The head of a serving robot sits on a steel cross beam, 20 mm wide with its edges rounded to 2 mm, and needs a base that carries its insides. Datum: the centre of the beam's top face; x across, y rearward.

- Beam: M5 screws come up out of it at x = ±70. Cables rise through a 24 × 15 mm slot at the datum, in a plastic sleeve that fills the slot and stands 7 mm out of it.
- Hood: 200 mm wide, y = −92 to 88; its inward lips rest on this piece, with M3 nuts at x = ±70, y = −76 and 73.
- Side panels: M3 threads above this piece at x = ±91, y = −35 and 40.
- Computer board: four M3 points at x = ±46, y = −62 and −16, 5 mm above the top.
- Loudspeaker, facing down: four M3 points on a 33 mm square, centred at y = 40.

Staff press the rear display with up to 50 N, some 60 mm up. The base may be 4 mm thick at most. Build rate: 300 a year.

All the head's parts meet at one level, so the base is a flat plate: 3 mm mild steel, 198 × 165 mm, laser cut and powder coated. It ends 1 mm inside the hood at the sides and 7 to 8 mm at front and rear.

The display's push tips the head with 50 × 60 = 3 N m. Over the beam, the cable slot and the two nut holes leave 198 − 26 − 2 × 6.4 = 159 mm of the plate's width, so that is 3,000 / (159 × 3² / 6) = 13 MPa. The beam's flat top ends 8 mm from the screws' line, so the push pulls each M5 screw with 3,000 / 8 / 2 = 188 N. Clinch nuts pressed into the plate take that, and two screws free the whole head.

Hood and side panels are screwed from below through 3.4 mm holes, so no heads show outside. The board stands on pressed-in standoffs. The loudspeaker's four screws go into threads in the plate itself, and 19 holes of 3.5 mm let the sound out behind the beam. The cable slot is 26 × 17 mm, 1 mm wider all round than the beam's, so it clears the sleeve and its edge can't catch a plug.

The part in CadQuery (millimetres):

```python
"""Head floor. The centre of the beam's top face lies at x = 0, y = 250, z = 0."""

import math
import cadquery as cq

CLEAR = {3: 3.4, 4: 4.5, 5: 5.5, 6: 6.6}  # clearance holes
CLINCH = {3: (4.2, 6.3, 1.5), 4: (5.4, 7.9, 2), 5: (6.4, 8.7, 2), 6: (8.7, 11, 4)}  # self-clinching nuts: hole, body, height
STANDOFF_D = 4.2
SIDES = (1, -1)
POST_Y = 250
DUCT = (24, 15)
HEAD_W = 200
HEAD_FRONT = 156
HEAD_REAR = 341
HEAD_FLOOR_T = 3
LIP_SCREWS = [(s * 70, y) for s in SIDES for y in (HEAD_FRONT + 18, HEAD_REAR - 18)]
CHEEK_FOOT_X, CHEEK_FOOT_Y, HEAD_SCREW_X = 91, (215, 290), 70
HEAD_BOARD_Y = 211
HEAD_BOARD_HOLES = (92, 46)
SPEAKER_Y = 290
SPEAKER_HOLES = 33


def grid(dx, dy, x=0, y=0):
    return [(x + s * dx / 2, y + e * dy / 2) for s in SIDES for e in (-1, 1)]


def ring(r, count):
    return [(r * math.cos(math.tau * k / count), r * math.sin(math.tau * k / count)) for k in range(count)]


CHEEK_SCREWS = [(s * CHEEK_FOOT_X, y) for s in SIDES for y in CHEEK_FOOT_Y]
HEAD_POSTS = grid(*HEAD_BOARD_HOLES, 0, HEAD_BOARD_Y)

floor = (
    cq.Workplane("XY", origin=(0, (HEAD_FRONT + HEAD_REAR) / 2, 0))
    .box(HEAD_W - 2, HEAD_REAR - HEAD_FRONT - 20, HEAD_FLOOR_T, centered=(True, True, False))
    .edges("|Z")
    .fillet(3)
    .faces(">Z")
    .workplane(origin=(0, 0, 0))
    .pushPoints([(0, POST_Y)])
    .slot2D(DUCT[0] + 2, DUCT[1] + 2)
    .cutThruAll()
    .pushPoints([(s * HEAD_SCREW_X, POST_Y) for s in SIDES])
    .hole(CLINCH[5][0])
    .pushPoints(LIP_SCREWS + CHEEK_SCREWS)
    .hole(CLEAR[3])
    .pushPoints(HEAD_POSTS)
    .hole(STANDOFF_D)
    .pushPoints(grid(SPEAKER_HOLES, SPEAKER_HOLES, 0, SPEAKER_Y))
    .hole(3)
    .pushPoints([(x, SPEAKER_Y + y) for x, y in [(0, 0), *ring(7, 6), *ring(14, 12)]])
    .hole(3.5)  # sound holes
)

result = floor
```
